We need 200 bearings a year for the two pivots of a robot's spring balancer. Each sits in a blind iron seat, 70 mm in diameter and 30 mm deep, and runs on a ground steel pin of 59.94 mm that enters it by 28 mm. The pivot carries up to 27 kN and swings slowly through less than 45°, three shifts a day. A groove round the pin, 4 mm wide and halfway along the bearing, supplies grease from a nipple. Side forces are taken elsewhere. Dust is about, and the bearing has to stay put in its seat without any other part to hold it.

Slow swinging under a steady load suits a greased plain bush better than rolling bearings, whose rollers would work the same short tracks all day. With the groove left out, the pressure is 27,000 / (60 × 24) = 19 MPa, which phosphor bronze carries well.

The bush is turned, 30 mm long, so that it fills its seat. The outside is 70.08 mm: 0.08 mm of interference holds it without a screw or collar. Pressing it in also squeezes the bore, so I turn that to 60.08 mm and expect it to close to about 60.00. The pin then has 0.06 mm of running clearance, and nothing needs reaming at assembly.

The bore stays plain, because the grease groove is in the pin. Both ends have 0.8 mm chamfers inside and out. They lead the bush into its seat and the pin into the bush, and since both ends are alike it can't go in the wrong way round.

CAD program (OpenSCAD, mm):

```openscad
// Trunnion bush.

$fn = 180;

TRUNNION_D = 60;
BUSH_D = 70;
BUSH_L = 30;
PRESS = 0.08;
CHAMFER = 0.8;

// A ring from z = -length up to 0, with every corner chamfered.
module bush(d, bore, length, chamfer) {
    r = d / 2;
    b = bore / 2;
    c = chamfer;
    rotate_extrude()
        polygon([
            [b + c, -length], [r - c, -length],
            [r, -length + c], [r, -c],
            [r - c, 0], [b + c, 0],
            [b, -c], [b, -length + c]
        ]);
}

bush(BUSH_D + PRESS, bore = TRUNNION_D + PRESS, length = BUSH_L, chamfer = CHAMFER);
```
